Seven 18650 cells make up the mower's battery, standing upright, and they need holding apart near both ends. The same piece should serve top and bottom: 40,000 a year.

Sleeved, each cell is 18.4 mm across and 65 long. From the middle cell's centre, x across the pack and y along it: three cells at x 0, y 0 and ±19.8; four at x 17.15, y ±9.9 and ±29.7. Welded strips lie on the cells' end faces and must stay reachable. Near the lower end, ribs on the floor stand 11 mm from some outer cells' centres.

The pack weighs about 0.32 kg and sees 3 g when the mower hits a tree, so some 9 N sideways. It is dry in there. Cells run warm, and a failing one must not set its holder alight.

Neighbouring cells are 19.8 mm apart and 18.4 mm thick, so only 1.4 mm is left between them. The holder is a plate of seven joined rings, 6 mm high. Each bore is 18.55 mm, which lets a sleeved cell slide in with a film of glue, and at least 1.1 mm of plastic stays between two cells.

The rings are 21.4 mm across outside, which fits between the floor ribs. A web fills the spaces between them and ties the two rows into one stiff piece. Against 9 N for the whole pack, the 6 mm height is ample.

There is no end wall or lip. The holder is slid on and glued a little way in from the cells' ends, so both faces stay open for welding, and the same piece fits top or bottom.

PC-ABS in a V0 grade puts itself out and keeps its shape warm. Injection moulding suits the thin walls; bores and outsides are drafted.

CAD program (CadQuery, mm):

```python
"""Cell holder. The middle cell's centre lies at x -78.15, y 0."""

import math
import cadquery as cq

DRAFT = math.tan(math.radians(1))  # walls
RIB_DRAFT = math.tan(math.radians(0.6))  # ribs, bosses and bores
CELL_D = 18.4
CELL_PITCH = 19.8
CELLS = [(-61 - k % 2 * CELL_PITCH * math.sin(math.pi / 3), (k - 3) * CELL_PITCH / 2) for k in range(7)]  # in series order


def peg(d, height, lean):
    """A round boss or core pin on the z axis: d across at z 0, each side leaning out by lean upward."""
    return cq.Solid.makeCone(d / 2, d / 2 + lean * height, height)


boss = peg(CELL_D + 3, 6, -1.5 * DRAFT)
bore = peg(CELL_D + 0.15, 6, RIB_DRAFT)

bosses = cq.Workplane("XY").pushPoints(CELLS).eachpoint(lambda loc: boss.moved(loc), True)
bores = cq.Workplane("XY").pushPoints(CELLS).eachpoint(lambda loc: bore.moved(loc), True)

holder = (
    cq.Workplane("XY")
    .polyline([CELLS[k] for k in (0, 1, 5, 6)])
    .close()
    .extrude(6)
    .union(bosses)
    .cut(bores)
)

result = holder
```
